This is the part of a child's below-elbow prosthesis that the stump sits in. Each is made to a scan; design the reference size.

- Datum: the elbow axis, with x toward the hand.
- The stump ends at x = 90 mm and is 47 wide by 43 high with its sock on. The child draws the sock in from outside.
- The forearm shell round it offers four inner lands for M3 screws from outside. Two are on the upper side, 27 mm from the centreline: at x = 58, 41 degrees from the top away from the body, and at x = 68, 35 degrees from the top toward the body. Two are below at x = 88, 22 degrees either side of the bottom and 25 mm out.
- The elbow bends to 118 degrees, so the crook and the elbow's point need room.
- The shell's hinge ears are 51.6 mm apart inside.
- The cord's housing, 4 mm thick, comes up the middle of the shell from the wrist and passes the stump's end on the side by the body, 17 degrees below level. Its middle is 9 mm out at x = 98 and 18 mm out at x = 91.
- Worst load: 50 N across the hand at x = 245.
- Worn all day on the skin of a growing child, so it should be replaceable without the shell. 300 a year, no two alike.

No two stumps match, so the cup is printed in PA12 powder straight from the scan. It is a separate liner, so that it can be renewed without the shell.

The wall is 2 mm, which makes the outside 51 mm wide and just lets it pass the ears. That leaves only 0.6 mm for growth: a stump wider than 47.6 mm needs a new shell too. So the shell's designer is asked to set the ears 54.6 mm apart and the upper lands 28.5 mm from the centreline, and the cuff's designer to set each arm 1.5 mm further out. A stump up to 50 mm wide would then need only a new socket. With the upper lands left at 27 mm, the holes for the inserts of a socket 3 mm wider would break through to the skin. Until the shell is changed, the limit stays at 47.6 mm and the upper bosses end at 27 mm: longer ones would keep the socket from seating. The closed end is a dome whose inside lies at x = 93, with an 8 mm hole that lets air out and the sock be drawn through. The dome clears the cord's housing by 1 mm, that of a socket 3 mm wider by about 0.4 mm, and the housing can't be led round further forward: it already bends from the end of its ferrule in the wrist, at x = 117. So for a longer stump the shell must be longer by as much. This socket can't cure that. A shell made longer from the start holds the hand too far out until the child has grown; one made to the present length must be renewed when the stump outgrows it. The lead engineer must choose.

Four tapered bosses, 8 mm across at their ends, reach the shell's lands and hold M3 heat-set inserts. The 50 N load is carried between the two pairs of screws: 50 × (245 − 63)/25 = 364 N on the lower pair, about 200 N a screw. That should be proved by a pull test.

The rim ends 9 mm short of the elbow axis at the sides and is cut back to about x = 43 on top, so that the crook can fold. Its edges are rounded by 0.7 mm for the skin.

CAD program (CadQuery, mm):

```python
"""Stump socket. The origin is on the elbow axis, but x points toward the shoulder here, so the brief's x are negative; y points toward the body, z to the top."""

import math
import cadquery as cq

ELBOW_TO_PALM = 190
RING_W = 13.7
WRIST_GAP = 0.5
FOREARM_FRONT, FOREARM_WALL = RING_W + WRIST_GAP - ELBOW_TO_PALM, 2.5
FOREARM_ROWS = [
    (FOREARM_FRONT, -20.6, 20.6, -20.6, 20.6, 2, 0),
    (-156, -23.5, 23.5, -23.8, 23.2, 2, 0),
    (-133, -26.4, 26.4, -25.9, 26, 2, 0),
    (-108, -29.2, 29.2, -27.8, 28.7, 2, 0),
    (-81, -31.3, 31.3, -28.9, 30.3, 2, 0),
    (-63, -32.2, 32.2, -29.6, 30.1, 2, 0),
    (-45, -32.8, 32.8, -30.6, 28.6, 2.1, 0),
    (-15, -33, 33, -31.4, 28, 2.25, 0),
    (15, -33, 33, -31.5, 28, 2.4, 0),
]
TOP_RIM = [(-62, 35), (-52, 27.5), (-41, 22), (-29, 16.7), (-15, 13.2), (0, 12)]
BOTTOM_RIM = [(4.1, -11.3), (-2, -14.8), (-8, -19.5), (-12, -25), (-15, -36)]
STUDS = [(-58, -41), (-68, 35), (-88, -158), (-88, 158)]  # x, degrees: the socket's screws
SOCKET_WALL, SOCKET_NOSE, SOCKET_BOSS, SOCKET_INSET, SOCKET_EDGE, SOCK_HOLE, LAND_H = 2, 24, 8, 9, 0.7, 8, 1.2
SOCKET_ROWS = [(-95, -23.5, 23.5, -21.8, 22, 2, 0), (-68, -24.7, 24.7, -23, 22.4, 2, 0), (-45, -25.5, 25.5, -24.5, 22.6, 2.05, 0), (0, -25.5, 25.5, -25, 22.6, 2.1, 0)]
EAR_R = 12
INSERT_D = {2: 3, 2.5: 3.5, 3: 4}
INSERT_L = 4


def polar(r, degrees):
    return r * math.cos(math.radians(degrees)), r * math.sin(math.radians(degrees))


def on_forearm(x, degrees):
    """z points out of the forearm there."""
    return cq.Location((x, 0, 0), (1, 0, 0), -degrees)


def section(x, y0, y1, z0, z1, n, mid):
    """The outline across x. n: 2 an ellipse, 3 full, 6 nearly square; above and below the widest line."""
    y, half, edges = (y0 + y1) / 2, (y1 - y0) / 2, []
    for high in (z1 - mid, z0 - mid):
        turns = [k * math.pi / 400 for k in range(401)]
        rise = [abs(math.sin(t)) ** (2 / n) if 0 < k < 400 else 0 for k, t in enumerate(turns)]
        fine = [cq.Vector(x, y + half * math.copysign(abs(math.cos(t)) ** (2 / n), math.cos(t)), mid + high * r) for t, r in zip(turns, rise)]
        run = [0]
        for a, b in zip(fine, fine[1:]):
            run.append(run[-1] + (b - a).Length)
        points = [fine[0]]
        for k in range(1, 12):
            s = run[-1] * k / 12
            i = sum(length <= s for length in run) - 1
            points.append(fine[i] + (fine[i + 1] - fine[i]) * ((s - run[i]) / (run[i + 1] - run[i])))
        points.append(fine[-1])
        ways = [cq.Vector(0, 0, math.copysign(run[-1] / 12, sign * high)) for sign in (1, -1)]
        edges.append(cq.Edge.makeSpline(points, tangents=ways, parameters=list(range(13)), scale=False))
    return cq.Wire.assembleEdges(edges)


def rounded(row, depth):
    """Rows that close an end with a dome of that depth."""
    x, y0, y1, z0, z1, n, mid = row
    y = (y0 + y1) / 2
    return [(x + depth * (1 - math.sqrt(1 - f * f)), y + (y0 - y) * f, y + (y1 - y) * f, mid + (z0 - mid) * f, mid + (z1 - mid) * f, n, mid)
            for f in (0.12, 0.2, 0.3, 0.4, 0.5, 0.6, 0.7, 0.8, 0.87, 0.93, 0.97, 0.99, 1)]


def even(rows, count=22):
    """Rows at even steps, on curves that pass through the given ones and never overshoot them."""
    steps = [math.hypot(b[0] - a[0], max(abs(v - u) for u, v in zip(a[1:5], b[1:5]))) for a, b in zip(rows, rows[1:])]
    rates = [[(v - u) / h for u, v in zip(a, b)] for a, b, h in zip(rows, rows[1:], steps)]
    slopes = [rates[0], *([2 * p * q / (p + q) if p * q > 0 else 0 for p, q in zip(a, b)] for a, b in zip(rates, rates[1:])), rates[-1]]
    out = []
    for i in range(count):
        s, k = i * sum(steps) / (count - 1), 0
        while k < len(steps) - 1 and s > steps[k]:
            s, k = s - steps[k], k + 1
        t, h = s / steps[k], steps[k]
        out.append([(1 + 2 * t) * (1 - t) ** 2 * a + t * (1 - t) ** 2 * h * p + t * t * (3 - 2 * t) * b + t * t * (t - 1) * h * q
                    for a, b, p, q in zip(rows[k], rows[k + 1], slopes[k], slopes[k + 1])])
    return out


def body(rows, wall=0.0, start=0.0):
    """A smooth solid along x through rows. start: the depth of a rounded end. With wall: the room inside, which runs past an open end."""
    rows = [(r[0], r[1] + wall, r[2] - wall, r[3] + wall, r[4] - wall, *r[5:]) for r in rows]
    past = 1 if wall else 0
    first, *middle, last = rows
    first = (first[0] + (wall if start else -past), *first[1:])
    last = (last[0] + past, *last[1:])
    nose = rounded(first, start - wall) if start else [first]
    return cq.Solid.makeLoft([section(*r) for r in even([*nose, *middle, last])])


def skin_radius(solid, frame):
    """How far out along the frame's z the solid's surface lies."""
    ray = cq.Edge.makeLine(cq.Vector(0, 0, 0), cq.Vector(0, 0, 60)).moved(frame)
    return sum(e.Length() for e in ray.intersect(solid).Edges())


def stud_seats():
    """For each socket screw: its frame, and the radius of the land inside the shell."""
    skin = body(FOREARM_ROWS, FOREARM_WALL)
    return [(frame := on_forearm(*stud), skin_radius(skin, frame) - LAND_H) for stud in STUDS]


def rim_waste(shift=0.0):
    """Room for the crook of the elbow above and its point below."""
    return (
        cq.Workplane("XZ", origin=(-shift, 40, 0))
        .moveTo(*TOP_RIM[0])
        .spline(TOP_RIM[1:], includeCurrent=True)
        .threePointArc(polar(EAR_R, 10), BOTTOM_RIM[0])
        .spline(BOTTOM_RIM[1:], includeCurrent=True)
        .lineTo(40, -40)
        .lineTo(40, 40)
        .close()
        .extrude(80)
    )


seats = stud_seats()

part = cq.Workplane(obj=body(SOCKET_ROWS, start=SOCKET_NOSE))
for frame, r in seats:
    boss = cq.Solid.makeCone(SOCKET_BOSS / 2 + 1, SOCKET_BOSS / 2, r - 5, cq.Vector(0, 0, 5))
    part = part.union(boss.moved(frame))
part = part.cut(body(SOCKET_ROWS, SOCKET_WALL, start=SOCKET_NOSE))

waste = rim_waste(2).union(
    cq.Workplane("XY").box(40, 80, 80, centered=(False, True, True)).translate((-SOCKET_INSET, 0, 0))
)
part = part.cut(waste)

# the rim's long edges, inside and outside, without the short ones across the wall
part = part.edges().filter(lambda e: e.Center().x > -40 and e.Length() > 5).fillet(SOCKET_EDGE)

for frame, r in seats:
    z = r - INSERT_L - 0.3
    part = part.cut(cq.Solid.makeCylinder(INSERT_D[3] / 2, 40 - z, cq.Vector(0, 0, z)).moved(frame))
part = part.cut(
    cq.Workplane("YZ", origin=(SOCKET_ROWS[0][0] - 1, 0, 0)).circle(SOCK_HOLE / 2).extrude(6)
)  # lets the air out, and the sock be drawn through

result = part
```
